- Stops spray from entering a drone's body where an arm bracket passes through the wall.
- Datum: the centre of the bracket's shank, seen along it; y level, z upright; mm.
- The shank is 40 wide in y and 31 high in z, and goes through a window with 0.3 play, except toward +y: there the window flares, and reaches y 22.5 at the recess's floor.
- The bracket's collar presses on one side of the seal. It covers y −27 to 36 and z ±19.
- The wall's recess on the other side covers y −25.5 to 28.5 and z ±19.3.
- Bolted up, collar and recess floor stand 2.0 apart. The collar isn't pressed home by any screw of its own, so the seal must yield easily.
- Pesticide, fertiliser, daily hosing; no movement once fitted.
- 12,000 a year.

The gap is flat and even, so a flat ring will do, cut from closed-cell EPDM foam on a steel-rule die. Solid rubber would push the bracket back out while its screws are being set. Open-cell foam would soak up spray.

I take 3 mm sheet. In the 2 mm gap it is squeezed by a third, which also covers small errors in how deep the bracket sits.

The hole is the shank's own section, 40 × 31 mm, so the seal slips on and centres itself. The outside is 53 × 38 mm and fits the recess with about half a millimetre at the sides. That leaves a band 3.5 mm wide above and below, 5 mm on one side and 8 on the other. Of the 8, 5.5 mm lie on the recess's floor; the rest spans the window's flare. The narrow bands are all that the collar's height allows.

CAD program (CadQuery, mm):

```python
"""Collar seal. Round the shank, between the bracket's collar and the frame.
Drawn lying flat: X is the brief's y, Y is its z, and Z runs along the shank toward the collar."""

import cadquery as cq

LUG_OUT = 17
SHANK_W = 40
SHANK_H = 31
SHANK_R = 1.5
SHANK_STOCK = 0.85  # milled off the shank's top and bottom, which leaves less of its corners' radius
COLLAR_SEAL_Y = (-25, 28)
COLLAR_SEAL_FREE = 3
COLLAR_H = 2 * (LUG_OUT + 2)
COLLAR_SEAL, COLLAR_SEAL_MID, COLLAR_SEAL_R = (COLLAR_SEAL_Y[1] - COLLAR_SEAL_Y[0], COLLAR_H), sum(COLLAR_SEAL_Y) / 2, 2.5

shank = (
    cq.Workplane("XY")
    .rect(SHANK_W, SHANK_H)
    .extrude(COLLAR_SEAL_FREE)
    .edges("|Z")
    .fillet(SHANK_R - SHANK_STOCK)
)

seal = (
    cq.Workplane("XY")
    .center(COLLAR_SEAL_MID, 0)
    .rect(*COLLAR_SEAL)
    .extrude(COLLAR_SEAL_FREE)
    .edges("|Z")
    .fillet(COLLAR_SEAL_R)
    .cut(shank)
)

result = seal
```
